Design the hand lever of a small toggle latch. Datum: its pivot axis, latch shut, front toward the lid.

- It turns on a 2 mm pin between cheeks 13.4 mm apart inside.
- A 2.2 mm wire loop hooks into it from both sides, on an axis 9.6 mm behind the pivot and 1.3 mm below it. The loop pulls forward with 150 N, 300 N at the peak of closing.
- Shut, it rests on a plate 4.9 mm below the axis that reaches 15.5 mm back. The case wall is 7.5 mm below the axis.
- It opens past upright until its back meets a fixed edge 2.9 mm in front of the axis, 0.8 to 1.6 mm above it. Nothing else may touch that edge on the way.
- A finger must get under it when shut and work at least twice as far out as the loop.
- Room: 4.5 mm above the axis, 26.5 mm behind.
- Bright look, damp hands; 500,000 a year.

A pressed channel gives two side walls for the pin and the wire, and a smooth back for the hand. It is 1 mm DC01 strip: blanked, formed, trimmed, pierced and chrome plated. At 13 mm wide it has 0.2 mm of room on each side.

The back curves round the pivot at 2.7 mm radius, and the channel is open in front, so the front end passes the fixed edge. The back then lands on that edge at 121°.

The tip is 22 mm out, 2.27 times the loop's 9.7 mm. Behind the side walls the back steps down into a scoop and rises again, at 25° by the tip, which leaves about 6.5 mm under the tip for a finger.

The walls' feet end 0.05 mm above the plate, as room for plating and the trimmed edge. The holes, 2.2 mm for the pin and 2.4 mm for the wire, are pierced after forming so that each pair lines up. The wire bears with 300 / (2 × 2.2 × 1) = 68 MPa.

The model, in FreeCAD:

```python
"""Lever."""

import FreeCAD as App
import Part
from FreeCAD import Vector
from math import cos, radians, sin, tan

EDGE_R = 0.4  # corners of punched outlines
FAR = 30  # tool shapes run out this far
PLATE_H = 2.6
PIVOT_Z = 7.5
LEVER_T, LEVER_W, LEVER_R = 1, 13, 1.4
PIVOT_HOLE, CRANK_X, CRANK_Z, CRANK_HOLE = 2.2, -9.6, -1.3, 2.4
HUMP_R, HUMP_ANGLE, BACK_Z, BACK_R = 2.7, 35, 1.7, 2
SHOULDER, SCOOP, KNEE = (-12.9, 0.9, 1.8), (-15.5, -6.1, 3), (-20.4, -0.5, 2.5)  # x, z, radius
TIP_X, TIP_ANGLE, TIP_R, TONGUE_EDGE = -22, 25, 1.2, 1.1
HEEL_X, TOE_X, WALL_R = -12.2, -6, 4  # the side walls' feet are the stop on the base plate
FOOT_Z = PLATE_H + 0.05 - PIVOT_Z  # with room for the trimmed edge and the plating
STEP_X, NOTCH_Z = -14, -3.4  # notch between side wall and scoop
NOSE_ANGLE, NOSE_X, NOSE_Z, NOSE_R = 50, 2.4, -2.3, 2.2  # the hump ends on a slope, and the channel is open below it
RIB_Y, RIB_R, RIB_H = 2.8, 1.8, 0.5
BACK_RIB, SCOOP_RIB = (-10.9, -8.8), (-17.9, -15.1)  # x of the centres of their ends


def rounded(corners):
    """An outline through corners (x, z) or (x, z, radius)."""
    points = [Vector(c[0], 0, c[1]) for c in corners]
    bends = []  # the points of each corner: one if sharp, three on the arc if round
    for i, corner in enumerate(points):
        if len(corners[i]) == 2:
            bends.append([corner])
            continue
        radius = corners[i][2]
        before = (points[i - 1] - corner).normalize()
        after = (points[(i + 1) % len(points)] - corner).normalize()
        half = before.getAngle(after) / 2
        middle = (before + after).normalize() * (radius / sin(half) - radius)
        length = radius / tan(half)
        bends.append([corner + before * length, corner + middle, corner + after * length])
    edges = []
    for i, bend in enumerate(bends):
        edges.append(Part.LineSegment(bends[i - 1][-1], bend[0]).toShape())
        if len(bend) == 3:
            edges.append(Part.Arc(*bend).toShape())
    return Part.Face(Part.Wire(edges))


def extrude_both(face, depth):
    """Extrude a face in the XZ plane by depth to either side."""
    return face.translated(Vector(0, -depth, 0)).extrude(Vector(0, 2 * depth, 0))


def lever_profile(inset=0):
    """The lever's back seen from the side: nose, hump, shoulder, scoop and tip, run out and closed well below."""
    flank, nose = radians(HUMP_ANGLE), radians(NOSE_ANGLE)
    lean, reach = (nose - flank) / 2, HUMP_R / cos((nose + flank) / 2)
    apex_x, apex_z, front = reach * sin(lean), reach * cos(lean), 2 * HUMP_R
    run_out = KNEE[1] + (KNEE[0] + FAR) * tan(radians(TIP_ANGLE))
    profile = rounded([(front, -FAR / 2, BACK_R), (front, apex_z - (front - apex_x) * tan(nose), BACK_R), (apex_x, apex_z, HUMP_R),
                       (apex_x - (apex_z - BACK_Z) / tan(flank), BACK_Z, BACK_R),
                       SHOULDER, SCOOP, KNEE, (-FAR, run_out, BACK_R), (-FAR, -FAR / 2, BACK_R)])
    return profile.makeOffset2D(-inset) if inset else profile


def lever_rib(span, inset):
    """A round bead with domed ends that follows the back between two x."""
    slab = Part.makeBox(span[1] - span[0], FAR, 2 * FAR, Vector(span[0], -FAR / 2, -FAR))
    path = max(lever_profile(RIB_R - RIB_H).common(slab).Edges, key=lambda e: e.CenterOfMass.z)
    across = Vector(0, 1, 0)
    caps = []
    for u, way in ((path.FirstParameter, -1), (path.LastParameter, 1)):
        out = path.tangentAt(u) * way
        caps.append(App.Placement(path.valueAt(u), App.Rotation(across, out.cross(across), out, "ZXY")))
    section = Part.Wire([Part.makeCircle(RIB_R - inset)])
    section.Placement = caps[0]
    rib = Part.Wire([path]).makePipeShell([section], True, False)
    for cap in caps:
        dome = Part.makeSphere(RIB_R - inset, Vector(0, 0, 0), Vector(0, 0, 1), 0, 90, 360)
        dome.Placement = cap
        rib = rib.fuse(dome)
    return rib


def lever_form(inset=0):
    """The solid under the lever's outer face, or under the face that lies inset below it."""
    form = extrude_both(lever_profile(inset), LEVER_W / 2 - inset)
    form = form.makeFillet(LEVER_R - inset, [e for e in form.Edges if e.BoundBox.YLength < 0.1])
    for span in (BACK_RIB, SCOOP_RIB):
        rib = lever_rib(span, inset)
        for y in (-RIB_Y, RIB_Y):
            form = form.fuse(rib.translated(Vector(0, y, 0)))
    return form


# trim under the tongue and along the side walls, and both pairs of holes
tongue_trim = extrude_both(lever_profile(TONGUE_EDGE), LEVER_W).cut(extrude_both(
    rounded([(HEEL_X, -FAR), (HEEL_X, NOTCH_Z, EDGE_R), (STEP_X, NOTCH_Z), (STEP_X, FAR), (FAR, FAR), (FAR, -FAR)]),
    LEVER_W))
wall_trim = extrude_both(
    rounded([(-FAR, -FAR), (-FAR, FOOT_Z), (TOE_X, FOOT_Z, WALL_R), (NOSE_Z, NOSE_Z, WALL_R),
             (NOSE_X, NOSE_Z, NOSE_R), (NOSE_X, FAR), (FAR, FAR), (FAR, -FAR)]), LEVER_W)
pivot_hole = Part.makeCylinder(PIVOT_HOLE / 2, 2 * LEVER_W, Vector(0, -LEVER_W, 0), Vector(0, 1, 0))
crank_hole = Part.makeCylinder(CRANK_HOLE / 2, 2 * LEVER_W, Vector(CRANK_X, -LEVER_W, CRANK_Z), Vector(0, 1, 0))

# trim of the tip
tip = Part.makeBox(FAR - TIP_X, LEVER_W, 2 * FAR, Vector(TIP_X, -LEVER_W / 2, -FAR))
tip = tip.makeFillet(TIP_R, [e for e in tip.Edges if e.BoundBox.XMax < TIP_X + 0.1 and e.BoundBox.ZLength > FAR])

lever = lever_form().cut(lever_form(LEVER_T)).cut(tongue_trim).cut(wall_trim)
lever = lever.cut(pivot_hole).cut(crank_hole).common(tip)

result = lever
Part.show(result)
```
